- Hollow pivot for the undriven side of a robot's wrist, fixed to the tool bracket's cheek. One per robot, 60 robots a year.
- Datum: the cheek's outer face, z inward to the forearm.
- Cheek: 14 thick, aluminium, bored 54 H7 in its final place, with six M5 threads on a 68 circle.
- In the forearm: seal 50 × 72 × 8 at z 17 to 25, then bearing 50 × 65 × 7 at z 30 to 37, which must slide freely along the pivot.
- A 6 mm cable with a socket 20 mm across has to pass, inside a liner 3.5 mm thick.
- A cover outside leaves 90 mm across.
- Radial load 1.5 kN, swinging 115 degrees each way; splashes reach the seal.

Here the cheek's bore is already where the axis should be, so a close spigot does the locating: 53.95 mm in 54 H7, 13 mm long. Six M5 screws in plain clearance holes hold the 78 mm flange, and no dowels are needed.

The bearing sets the nose at 49.98 mm, which slides in and floats. It ends at z 38, 1 mm past the bearing. A 38 mm bore leaves 31 mm inside the liner for the 20 mm socket, and a wall of 6 mm. At the relief groove, 1.5 kN on a lever of 20.5 mm gives 31 N m on 7,700 mm³, or 4 MPa.

So wear under the seal's lip matters more than strength. The piece is turned from 42CrMo4 hollow bar, and its nose is induction hardened and ground.

The part in CadQuery (millimetres):

```python
"""Wrist journal."""

import cadquery as cq

CLEAR = {4: 4.5, 5: 5.5, 6: 6.6, 8: 9, 10: 11, 12: 13.5, 16: 17.5}
OVERRUN = 0.5  # of a tool past a through hole
LEAD, BROKEN = 0.8, 0.5  # lead-in chamfer of seats and spigots; other turned edges
WIDE_SLIP = 0.05
WIDE_RELIEF_W = 4.15
RELIEF_DEPTH = 0.3
JOURNAL_SLIP = 0.02

bearing, bore = 50, 38
flange, flange_t = 78, 6
circle, screw = 68, 5
spigot, spigot_l = 54, 13
nose = (13, 38)

flange_r = flange / 2
spigot_r = (spigot - WIDE_SLIP) / 2
seat_r = (bearing - JOURNAL_SLIP) / 2
relief_r = seat_r - RELIEF_DEPTH
bore_r = bore / 2
z0, z1 = nose

# The turned section, as radius and z
outside = [
    (flange_r - LEAD, -flange_t),
    (flange_r, -flange_t + LEAD),
    (flange_r, -BROKEN),
    (flange_r - BROKEN, 0),
    (spigot_r, 0),
    (spigot_r, spigot_l - BROKEN),
    (spigot_r - BROKEN, spigot_l),
    # The grinding wheel runs out here.
    (relief_r, z0),
    (relief_r, z0 + WIDE_RELIEF_W),
    (seat_r, z0 + WIDE_RELIEF_W),
    (seat_r, z1 - LEAD),
    (seat_r - LEAD, z1),
]
inside = [
    (bore_r + LEAD, -flange_t),
    (bore_r, -flange_t + LEAD),
    (bore_r, z1 - LEAD),
    (bore_r + LEAD, z1),
]

piece = (
    cq.Workplane("XZ")
    .polyline(outside + inside[::-1])
    .close()
    .revolve(360, (0, 0, 0), (0, 1, 0))
)

# flange screws
screws = (
    cq.Workplane("XY", origin=(0, 0, -flange_t))
    .polarArray(circle / 2, 0, 360, 6)
    .circle(CLEAR[screw] / 2)
    .extrude(flange_t + OVERRUN)
)

result = piece.cut(screws)
```
